- One of two parallel members that carry the hinged backrest of a weight bench.
- Datum: the hinge axis, an M10 bolt that passes across the member.
- The back pad's board lies on top and ends 779 mm behind the datum; the member should not show beyond it. The board has M6 threads at 57 mm and 727 mm.
- Behind the hinge the member rests on a crossbar: 601 mm away when flat, up to 700 mm away when raised to 29°.
- Load: 1,450 N shared by the pair, or a 1,100 N user kneeling over one of them, halfway along.
- Sweat drips on it; indoor use.
- Two per bench, 40,000 a year.

Kneeling over one member governs. At 29° that is 1,100 N × cos 29° × 700 mm / 4, about 168 N m, and the other settings come out almost the same.

I take 22.2 mm square S235 tube with a 1.9 mm wall, which sees about 185 MPa. The same tube with a 1.2 mm wall would reach some 265 MPa and yield. Square tube gives the board a flat seat and the crossbar a flat underside.

The tube is 780 mm long: 20 mm ahead of the hinge, for metal round the bolt, and 760 mm behind it, which hides the end 20 mm under the pad. The hinge hole is 10.5 mm and runs sideways. Two 6.6 mm holes run from top to bottom for the pad bolts. One is close to the hinge and the other beyond the crossbar, so neither weakens the middle, where bending peaks. Sawing, jig drilling and powder coating complete it.

The part in CadQuery (millimetres):

```python
"""Rail. It runs back along z from its front end at z = 0; the hinge axis crosses it at z = 20."""

import cadquery as cq

INCH = 25.4
CORNER = 2.4  # square frame tube
RAIL = 0.875 * INCH
HEAVY_WALL = 1.9
M6_HOLE = 6.6
M10_HOLE = 10.5
RAIL_FRONT, RAIL_REAR = 20, 760  # from the hinge
BACK_MIDDLE = 392
BACK_BOLTS = 670
SIDES = (-1, 1)


def square_bar(size, corner, length):
    return cq.Workplane("XY").rect(size, size).extrude(length).edges("|Z").fillet(corner)


length = RAIL_FRONT + RAIL_REAR

tube = square_bar(RAIL, CORNER, length).cut(
    square_bar(RAIL - 2 * HEAVY_WALL, CORNER - HEAVY_WALL, length)
)

hinge_hole = (
    cq.Workplane("YZ")
    .center(0, RAIL_FRONT)
    .circle(M10_HOLE / 2)
    .extrude(RAIL, both=True)
)
back_holes = (
    cq.Workplane("XZ")
    .pushPoints([(0, RAIL_FRONT + BACK_MIDDLE + s * BACK_BOLTS / 2) for s in SIDES])
    .circle(M6_HOLE / 2)
    .extrude(RAIL, both=True)
)

result = tube.cut(hinge_hole).cut(back_holes)
```
